A snow pusher's handle tilts to suit the user and folds nearly flat. Each of its two tubes is held by one bracket like this. Sizes are from the tube's pivot axis; "behind" is toward the user.

- Tube: 30 mm square, on an M8 bolt, running 20 mm past the pivot. The bolt must be able to nip the bracket onto the tube, so that friction holds it when unpinned.
- An 8 mm pin through the tube, 100 mm from the pivot, locks it at 63°, 48°, 33°, 18° and 3° above level.
- Rail below: 30 mm wide, top face 27 mm down. The bracket is welded to it.
- Axle: 20 mm in diameter, 55 mm behind and 42 mm down, crossing the rail.
- Deck plate: its rear edge is 29 mm ahead, level with the rail's top.
- Swung forward, the tube must meet a stop.
- Moment from the handle: 132 N·m.
- 40,000 a year, for wet outdoor use.

Holding the tube from both sides puts bolt and pin in double shear, so the bracket is a U folded from 2 mm S355. The pin takes 132 / 0.1 = 1,320 N, which bears on each cheek at 660 / (8 × 2) = 41 MPa.

The cheeks stand 30.8 mm apart: free to pass a painted tube, yet close enough for the bolt to draw them onto it. They lap 10 mm down the rail's sides for welding. A 26 mm notch clears the axle by 3 mm.

The U's web stands on the rail against the deck's edge. Its inner face is 27 mm from the pivot, while the tube's end corners sweep 25 mm. It rises 45 mm above the pivot and stops the tube swinging forward.

Five 8.5 mm holes follow the 100 mm radius, with 17.6 mm of steel between them and nearly 8 mm to the 112 mm rim. A progressive die pierces, notches and folds the part; 2 mm bend radii suit the sheet.

The part in FreeCAD (millimetres):

```python
"""Sector."""

import FreeCAD as App
import Part
from FreeCAD import Vector
from math import cos, radians, sin

SHEET_T = 2
CORNER_R = 3
PIN_HOLE = 8.5
SETTINGS = 5
AXLE_BACK = 55
SWING_ROOM = 27  # from the pivot to the rail and to the sector's web
SECTOR_R, SECTOR_LAP, SECTOR_FOOT, WEB_TOP, BEND_R, AXLE_NOTCH = 112, 10, 90, 45, 2, 26
SECTOR_GAP = 30.8  # the pivot bolt nips the cheeks onto the tube, so that the handle stays up when it is unpinned
TILT_R, TILT_STEP = 100, 15  # the upper holes are for walking, the lower ones for reaching under things and storing it flat
SLOPE = 63
LOWER = 30
WHEEL_D = 254
AXLE_Z = WHEEL_D / 2
RAIL_Z = AXLE_Z + LOWER / 2
PIVOT_Z = RAIL_Z + SWING_ROOM
CHEEK_X = SECTOR_GAP / 2 + SHEET_T
X, Z = Vector(1, 0, 0), Vector(0, 0, 1)


def polar(r, angle):
    return Vector(0, r * cos(radians(angle)), r * sin(radians(angle)))


SECTOR_HOLES = [Vector(0, 0, 0), *[polar(TILT_R, SLOPE - k * TILT_STEP) for k in range(SETTINGS)]]


def edges_along(shape, axis):
    return [e for e in shape.Edges if abs(e.tangentAt(e.FirstParameter).dot(axis)) > 0.999]


def cross_cylinder(d, center):
    """A cylinder along X, long enough to pass through both cheeks."""
    return Part.makeCylinder(d / 2, 4 * SECTOR_GAP, center - X * (2 * SECTOR_GAP), X)


def sector_side():
    """The sector seen along the pivot: its web stands on the rail, and its cheeks lap down the rail's sides."""
    front, relief, foot = -SWING_ROOM - SHEET_T, -SWING_ROOM + BEND_R + 2 * SHEET_T, -SWING_ROOM - SECTOR_LAP
    rim_end = SLOPE + TILT_STEP / 2
    rim_start_point, rim_end_point = polar(SECTOR_R, -TILT_STEP), polar(SECTOR_R, rim_end)
    rim = Part.Arc(rim_start_point, polar(SECTOR_R, (rim_end - TILT_STEP) / 2), rim_end_point).toShape()
    outline = Part.makePolygon([
        rim_end_point,
        Vector(0, relief, WEB_TOP),
        Vector(0, front, WEB_TOP),
        Vector(0, front, -SWING_ROOM),
        Vector(0, relief, -SWING_ROOM),
        Vector(0, relief, foot),
        Vector(0, SECTOR_FOOT, foot),
        rim_start_point,
    ])
    face = Part.Face(Part.Wire([rim, *outline.Edges]))
    face.translate(X * -SECTOR_GAP)
    notch = cross_cylinder(AXLE_NOTCH, Vector(0, AXLE_BACK, AXLE_Z - PIVOT_Z))
    side = face.extrude(X * (2 * SECTOR_GAP)).cut(notch).Solids[0]
    corners = [e for e in edges_along(side, X) if e.CenterOfMass.y > -SWING_ROOM]
    return side.makeFillet(CORNER_R, corners)


def bent_block(width, back, bend_r):
    """A tall block with its two upright edges at the back rounded."""
    block = Part.makeBox(width, 2 * SECTOR_R, 4 * SECTOR_R, Vector(-width / 2, back, -2 * SECTOR_R))
    return block.makeFillet(bend_r, [e for e in edges_along(block, Z) if e.CenterOfMass.y < 0])


inside = bent_block(SECTOR_GAP, -SWING_ROOM, BEND_R)
channel = bent_block(2 * CHEEK_X, -SWING_ROOM - SHEET_T, BEND_R + SHEET_T).cut(inside)
pin_holes = [cross_cylinder(PIN_HOLE, p) for p in SECTOR_HOLES]

result = channel.common(sector_side()).cut(pin_holes)
Part.show(result)
```
